This part joins a 1/4 inch gas line to a vacuum flange. The datum is the flange's back face, on the common axis.

Into the flange: the hole is 10 mm wide (10.6 at the mouth), narrowing to a 7.5 mm seat between 7.25 and 10.7 mm deep. The seat ends in a lip 0.85 mm thick, where the joint is fused vacuum-tight. The space round our part must stay open to outside air.

Outwards: the line's gasket, 11.9 x 5.6 x 0.7 mm, sits at most 27 mm out. It needs a sealing circle of 7.85 mm, 0.4 mm proud, and an 11.4 mm nose for its retainer. The 9/16-18 UNF nut's thread starts 4.8 mm behind the seal. Fitters hold us with a 5/8 inch spanner.

Loads: 250 N sideways at the tip, 16 N m from the nut. Air conductance at least 0.25 l/s; bake-out at 450 °C. We need 1,500 yearly.

Welding, vacuum and baking point to 316L, turned from bar and then electropolished for a clean bore. Bead and thread are cut in one chucking so they share an axis.

The 4.53 mm bore is 34 mm long and conducts 0.28 l/s with its end effect; 4 mm would give only 0.20.

A 7.45 mm stub slips into the seat and ends level with the flange's lip. A 60 degree mouth thins its wall from 1.46 to 0.85 mm there, so both lips melt alike.

The stub alone would see 228 MPa in shear at 16 N m, against a yield of about 98. So a hexagon, 15.85 mm across flats and 7.6 mm long, seats on the flange's back and can be stitch welded there. Three vents, 4 x 0.5 mm, cross its seat under every second flat and leave the other three for the stitches.

The 12.2 mm neck lies below the thread's root and gives the threading tool its run-out.

CAD program (OpenSCAD, mm):

```openscad
// Body. Bead's crest on z = 0, stub up.

$fn = 96;
eps = 0.01;

FLANGE_T = 12.7;
SEAT_D = 7.5;                    // reamed, centres the stub
LIP_T = 0.85;
LIP_DEPTH = 2;
BORE_D = 4.53;
BEAD_D = 7.85;
BEAD_H = 0.4;
BEAD_R = 0.8;
NOSE_D = 11.4;                   // takes the gasket's retainer
NOSE_END = 2.8;
NOSE_CHAMFER = 0.4;
COLLAR_D = 12.2;
COLLAR_END = 4.8;
THREAD_D = 14.29;
THREAD_END = 12.4;
NECK_D = 12.2;
HEX_AF = 15.85;                  // takes a 5/8 inch spanner
HEX_CORNERS = 18.1;              // turned, which breaks the six edges
HEX_START = 15.7;
HEX_END = 23.3;                  // sits on the flange's back
HEX_CHAMFER_ANGLE = 30;
STUB_D = SEAT_D - 0.05;
MOUTH_ANGLE = 60;                // thins the stub's end to its lip
VENTS = 3;                       // under every second flat
VENT_W = 4;
VENT_DEPTH = 0.5;
VENT_CIRCLE = 12;                // centres of their inner ends
LIP_Z = FLANGE_T - LIP_DEPTH;
MOUTH_D = STUB_D - 2 * LIP_T;
CREST_START = COLLAR_END + (THREAD_D - COLLAR_D) / 2;
CREST_END = THREAD_END - (THREAD_D - NECK_D) / 2;
HEX_CHAMFER = (HEX_CORNERS - HEX_AF) / 2 * tan(HEX_CHAMFER_ANGLE);
BODY_L = HEX_END + LIP_Z;

module turned() {
    rotate_extrude() {
        polygon([
            [0, BEAD_H], [NOSE_D / 2 - NOSE_CHAMFER, BEAD_H],
            [NOSE_D / 2, BEAD_H + NOSE_CHAMFER], [NOSE_D / 2, NOSE_END],
            [COLLAR_D / 2, NOSE_END], [COLLAR_D / 2, COLLAR_END],
            [THREAD_D / 2, CREST_START], [THREAD_D / 2, CREST_END],
            [NECK_D / 2, THREAD_END], [NECK_D / 2, HEX_START],
            [HEX_AF / 2, HEX_START], [HEX_CORNERS / 2, HEX_START + HEX_CHAMFER],
            [HEX_CORNERS / 2, HEX_END - HEX_CHAMFER], [HEX_AF / 2, HEX_END],
            [STUB_D / 2, HEX_END], [STUB_D / 2, BODY_L], [0, BODY_L]
        ]);
        // sealing bead
        translate([BEAD_D / 2, BEAD_R])
            circle(r = BEAD_R);
    }
}

module spanner_flats() {
    translate([0, 0, -eps])
        cylinder(h = BODY_L + 2 * eps, r = HEX_AF / 2 / cos(30), $fn = 6);
}

module bore() {
    mouth_h = MOUTH_D / 2 / tan(MOUTH_ANGLE / 2);
    translate([0, 0, -eps])
        cylinder(h = BODY_L + 2 * eps, d = BORE_D);
    translate([0, 0, BODY_L - mouth_h])
        cylinder(h = mouth_h + eps, r1 = 0,
                 r2 = (mouth_h + eps) * tan(MOUTH_ANGLE / 2));
}

module vent() {
    translate([0, 0, HEX_END - VENT_DEPTH])
        linear_extrude(height = VENT_DEPTH + eps)
            hull()
                for (x = [VENT_CIRCLE / 2, HEX_CORNERS / 2])
                    translate([x, 0])
                        circle(d = VENT_W);
}

difference() {
    intersection() {
        turned();
        spanner_flats();
    }
    // bore and weld lip
    bore();
    // vents, from the room round the stub out under the hexagon
    for (i = [0 : VENTS - 1])
        rotate([0, 0, 90 + i * 360 / VENTS])
            vent();
}
```
